- Behind a wafer load port, the opened door sinks into the space where the tool's robot works. This guard keeps the two apart.
- x is measured from the middle, y into the tool from the shut door's face, z from the floor, all in mm.
- It mounts on the frame plate's flat back at y 8 and is reached only from the tool's side.
- Lowered door with its arm, without the two sensing fingers on its top: up to 390 wide, z 420 to 876, reaching back to y 98. It enters from above.
- Nothing may stand beyond y 108.
- A connector plate on the same face ends at z 382 and must stay free.
- A cable clip sits on the frame at x -199, z 865, and stands 6 high.
- Clean air falls through this space past bare wafers, so shedding must be least.
- No working load. 600 a year.

The guard must surround a moving door yet let the air fall through. A channel open above and below does both. I bend it from 1.5 stainless 304 and passivate it, so there is no coating to flake near wafers.

- The back's outside lies at y 103, which is 5 inside the limit. Its inner face at 101.5 clears the door by about 3.5.
- At 412 wide it leaves 9.5 on each side of the 390 door.
- It runs from z 400 to 880. That is 18 above the connector plate and past the door's top edge.
- Two lips, 20 wide, turn inwards against the frame and take three M4 screws each. Holes of 9 in the back wall, opposite the screws, let screw and key through.
- The lips stop at z 800, because higher up one would sit on the cable clip.
- All bends are straight, with an inside radius of 1.5.

The part in CadQuery (millimetres):

```python
"""Rear guard. Shields the lowered door from the tool's robot."""

import cadquery as cq

SIDES = (-1, 1)
SHEET = 1.5
FRAME_BACK = 8
GUARD_W, GUARD_LIP, GUARD_BACK, GUARD_BOTTOM, GUARD_LIP_TOP, GUARD_TOP = 412, 20, 103, 400, 800, 880
CLEARANCE = {2.5: 2.9, 3: 3.4, 4: 4.5, 5: 5.5, 6: 6.6, 8: 9}
GUARD_SCREWS = [(s * (GUARD_W / 2 - 12), z) for s in SIDES for z in (425, 600, 775)]


def block(width, back, front, bottom, top):
    """A block centred on x = 0. In y it runs from back, the end nearer the frame, to front, the end deeper in the tool; in z from bottom to top."""
    return cq.Workplane("XY", origin=(0, back, bottom)).box(width, front - back, top - bottom, centered=(True, False, False))


def holes(y, d, depth):
    """Cylinders at the guard screws, from y towards the frame."""
    return cq.Workplane("XZ", origin=(0, y, 0)).pushPoints(GUARD_SCREWS).circle(d / 2).extrude(depth)


t = SHEET
outside = block(GUARD_W, FRAME_BACK, GUARD_BACK, GUARD_BOTTOM, GUARD_TOP).edges("|Z").fillet(2 * t)
inside = block(GUARD_W - 2 * t, FRAME_BACK + t, GUARD_BACK - t, GUARD_BOTTOM, GUARD_TOP).edges("|Z").fillet(t)

result = (
    outside.cut(inside)
    .cut(block(GUARD_W - 2 * GUARD_LIP, FRAME_BACK, FRAME_BACK + 2 * t, GUARD_BOTTOM, GUARD_TOP))
    .cut(block(GUARD_W, FRAME_BACK, FRAME_BACK + 2 * t, GUARD_LIP_TOP, GUARD_TOP))
    .cut(holes(GUARD_BACK, 9, t))  # for the screws and their key
    .cut(holes(FRAME_BACK + t, CLEARANCE[4], 10))
)
```
